- Job: the fixed abutment that a track's tensioning screw turns in, inside the channel of a small crawler's track frame.
- Datum: the screw's axis, which runs along the channel midway between its cheeks.
- Channel: cheeks 100 apart inside, roof 39 above the axis. One upper corner has an inside radius of 8, the other is square; left and right frames are mirrored.
- Screw: M20 x 100 with an 18 mm lock nut behind this part. Its tip bears on the idler's fork, 40 in front of this part's front face, and the fork must be able to come back the whole 40.
- At least 20 mm of further screw travel must remain for track stretch.
- Below: a roller, its top 53 under the axis.
- Load: 9 kN along the screw, when a track stalls in reverse.
- Muddy water. 60 a year.

The screw's length sets the thickness. Of its 100 mm, 40 lie in front and 10 in the thin lock nut that I ask for below; a 20 mm plate leaves 30 between nut and head, and it gives the M20 thread more length than a standard nut.

Not all of that 30 serves for stretch. The thread of a hexagon screw to ISO 4017 may end 7.5 short of the head at M20. With the 18 mm lock nut only 14.5 would be sure, 5.5 less than the brief asks. So I ask the tensioner's designer to put a thin one in its place, ISO 4035, 10 high: 100 - 40 - 20 - 10 - 7.5 leaves 22.5. The plate is the same for either nut.

I cut it from S235 by laser, 99.8 wide so that it drops between the cheeks for welding, and 79 high, from the roof to 40 below the axis. That stays 13 above the roller's top.

As a beam across the channel it sees 9000 x 100/4 = 225 N m. Beside the hole the section is 59 x 20, or 3930 mm3, which gives 57 MPa even if the welds hold nothing at the ends.

Both upper corners are rounded to 8.5, though only one meets a bend, so the same plate fits either frame. The hole is tapped in a jig, to keep the screw square to the fork.

CAD program (build123d, mm):

```python
"""Tension plate, drawn flat: y is the height over the ground, with the screw's axis at y = 180, and z runs back from the front face."""

from build123d import *

FIT_UP = 0.2  # gap round a plate that is set into others and welded
IDLER_Z = 180
FRAME_T = 6
FRAME_IN = 100
FRAME_BEND_R = 8
FRAME_TOP = 225
FRAME_ROOF = FRAME_TOP - FRAME_T
TENSION_PLATE_T = 20


def frame_web(low):
    """A plate that closes the channel from its roof down to `low`."""
    with BuildSketch() as web:
        with Locations((0, low)):
            Rectangle(FRAME_IN - FIT_UP, FRAME_ROOF - low, align=(Align.CENTER, Align.MIN))
        fillet(web.vertices().group_by(Axis.Y)[-1], FRAME_BEND_R + 0.5)
    return web.sketch


with BuildPart() as plate:
    extrude(frame_web(IDLER_Z - 40), TENSION_PLATE_T)
    with Locations((0, IDLER_Z)):
        Hole(20 / 2)

result = plate.part
```
